- Thin leads run through the hollow shafts of a camera gimbal's motors and through holes in the 2 mm aluminium sheets beside them. This part keeps the leads off the holes' edges.
- Hole: Ø6.2 mm. Datum: the sheet's face away from the motor. On some motors a Ø6 mm pilot fills the hole's far 0.8 mm.
- Shaft bore: Ø3.6 mm, in line with the hole.
- Three screw heads of Ø3 mm stand on that same face, on an 11 mm circle.
- The leads twist by up to 35° either way, all through a flight, and mustn't wear.
- No other load. It is never removed.
- Three to a craft, 15,000 a year.

Soft lead insulation that twists all day needs a smooth plastic edge, not cut aluminium. PA6 is slippery and wears well, and at 15,000 a year a small mould makes sense.

Most sizes follow from the gap it sits in. The bore is Ø3.8 mm, a little wider than the shaft's, so its edge doesn't stand in the leads' way. The spigot is Ø6 mm and 1.1 mm long: a motor's pilot leaves 1.2 mm of the hole free, and one length then serves all three places.

The flange is Ø7.4 mm and 0.9 mm thick. The screw heads come within 4 mm of the axis, so it clears them by 0.3 mm. It gives a land for a drop of glue, which is enough for a part that carries nothing. With no undercut, it leaves a plain two-part mould.

The bore's mouth in the flange is rounded to 0.6 mm. The leads bend away and rub just there, and a square corner with no radius would miss the smooth edge. With the core pin in the flange's half of the mould, the pin's root forms that radius and still pulls straight out.

CAD program (CadQuery, mm):

```python
"""Cable bush."""

import cadquery as cq

GIMBAL_PILOT = 6

# Lines a sheet's hole where the gimbal's leads pass
result = (
    cq.Workplane("XZ")
    .polyline([(1.9, -1.1), (GIMBAL_PILOT / 2, -1.1), (GIMBAL_PILOT / 2, 0), (3.7, 0), (3.7, 0.9), (1.9, 0.9)])
    .close()
    .revolve(360, (0, 0), (0, 1))
    # The bore's mouth is round where the leads bend away
    .faces(">Z")
    .edges(cq.selectors.RadiusNthSelector(0))
    .fillet(0.6)
)
```
